- The gripping tip of one finger of a costume claw that picks up hand-sized props. It must not slip easily or scratch them.
- Datum: the end of the finger's two side plates, on the centreline. The plates' inner faces are 28.1 mm apart; spacers will fill what the pad leaves.
- Two 6-32 screws cross the finger 5.58 mm behind the datum, 13.47 mm above and below the centreline.
- An identical pad comes from the other side. Shut, the plane where they meet is 16 mm from the datum and at 57° to the finger's centreline, running forward toward the finger's outer side. The points must touch first.
- Load: 62 N at the point, pushing the finger open.
- Quantity: 2 a year.

Two pads a year don't pay for a mould, and plastic is kinder to props than metal, so I print them in PETG. The pad is one flat profile, 12.7 mm thick. Printed lying flat, its layers run in the plane of the 62 N load, which therefore doesn't peel them apart.

The point is 21 mm ahead of the datum and 2 mm outward, which brings it to the meeting plane. The gripping face lies at 50° to the centreline, 7° less than that plane, so the pads meet at the front and not at the heels. Its teeth, parted by ten grooves 1.2 mm deep, give it bite. The point is rounded to 1 mm.

The points must touch first, so there is no groove next to the point, and the face there is flush with the tooth tips. With a groove there, the rounding takes about 1 mm off the point's reach and leaves it 0.6 mm behind the next tooth, so those teeth meet and the points stay 1.2 mm apart. Without it, the rounding takes only 0.1 mm. The next tooth's tip is 2.7 mm back along the face, which puts it 2.7 × sin 7° = 0.3 mm behind the unrounded point, so the rounded point stands about 0.2 mm in front and touches first.

The body runs 32 mm back between the plates. At the two holes the load makes 62 × 26.6 = 1.65 N m, or about 70 N a screw and 1.6 MPa on the plastic. The holes are 3.8 mm, since printed holes come out tight.

CAD program (CadQuery, mm):

```python
"""Finger pad. The origin lies at the side plates' end, on one flat face of the pad; +Y is the finger's outer side."""

import math
import cadquery as cq

PITCH, WIDTH = 19.05, 38.1
PRINTED_HOLE = 3.8
WIDE_SQ = PITCH * math.sqrt(0.5)  # 1.5 in hub pattern
INSET = PITCH - WIDE_SQ  # from a plate's end to its corner holes
PAD_T, PAD_BACK, PAD_APEX, PAD_HEEL = 12.7, 32, (21, 2), (2, -20.5)
PAD_TEETH, PAD_TOOTH = 11, 1.2

heel, apex = cq.Vector(PAD_HEEL), cq.Vector(PAD_APEX)
step = (apex - heel) * (1 / PAD_TEETH)
root = cq.Vector(-step.y, step.x).normalized() * PAD_TOOTH
# No groove next to the point, so that the point still touches first when it is rounded
serration = [heel + step * (k / 2) + root * (k % 2) for k in range(2 * PAD_TEETH - 1)] + [apex]
pad = (
    cq.Workplane("XY")
    .polyline([(-12, WIDTH / 2), (-PAD_BACK + 8, WIDTH / 2), (-PAD_BACK, 11), (-PAD_BACK, 2), (-14, -WIDTH / 2), *serration])
    .radiusArc((-12, WIDTH / 2), -42)
    .close()
    .extrude(PAD_T)
    .edges("|Z")
    .edges(">X")
    .fillet(1)
    .faces(">Z")
    .workplane(origin=(0, 0, 0))
    .pushPoints([(-INSET, s * WIDE_SQ) for s in (1, -1)])
    .hole(PRINTED_HOLE)
)

result = pad
```
